Black ears sit on the sides of a blue toy robot's head, purely for looks, but a child must not be able to pull them off. Each goes on a flat some 12 mm high, where the head's wall is 1.2 thick and has a 3.3 mm round hole centred on the seam between the front and rear shells, so that half the hole is open until the head is closed. It may stand up to 3 mm out from the flat and reach up to 4 mm in; it carries only the tug of fingers indoors, and 400,000 are needed each year.

The split hole settles the fastening: a stem with a flange inside the wall drops into one shell, and the other shell locks it in. No glue or screw is needed, and the ear cannot come out while the head is shut.

The stem is 3.2 across in the 3.3 hole. The flange is 6.4 across and about 1.2 thick, and starts 0.15 to 0.2 behind the wall so that the shells close freely.

Outside, a 12.2 disc covers most of the flat and rises in a low curve to a dome 7.6 across, 2.5 high in all. Its underside is very slightly conical, so the middle touches first.

The neck between disc and flange would be an undercut for a mould opening along the axis. The piece is therefore parted through its axis and moulded in ABS with two plain halves. The gate is on the flange, out of sight.

The part in CadQuery (millimetres):

```python
"""Ear cap. Along z, from the head's flat."""

import math

import cadquery as cq

WALL = 1.2
EAR_D = 12.2
EAR_DOME_D = 7.6
EAR_H = 2.5
EAR_STEM, EAR_FLANGE = 3.2, 6.4

# crown of the dome: a sphere centred on the axis
crown_r, crown_z = EAR_DOME_D / 2 - 0.7, 1.85
sphere_r = (crown_r**2 + (EAR_H - crown_z) ** 2) / (2 * (EAR_H - crown_z))
half = math.asin(crown_r / sphere_r) / 2
crown_mid = (sphere_r * math.sin(half), EAR_H - sphere_r * (1 - math.cos(half)))

ear = (
    cq.Workplane("XZ")
    .polyline([(0, -WALL - 1.45), (EAR_FLANGE / 2, -WALL - 1.4), (EAR_FLANGE / 2, -WALL - 0.2), (EAR_STEM / 2, -WALL - 0.15),
               (EAR_STEM / 2, 0), (EAR_D / 2, 0.08), (EAR_D / 2, 0.5)])
    .threePointArc((EAR_D / 2 - 0.8, 1), (EAR_DOME_D / 2, 1.3))
    .threePointArc((EAR_DOME_D / 2 - 0.25, 1.6), (crown_r, crown_z))
    .threePointArc(crown_mid, (0, EAR_H))
    .close()
    .revolve(360, (0, 0, 0), (0, 1, 0))
)

result = ear
```
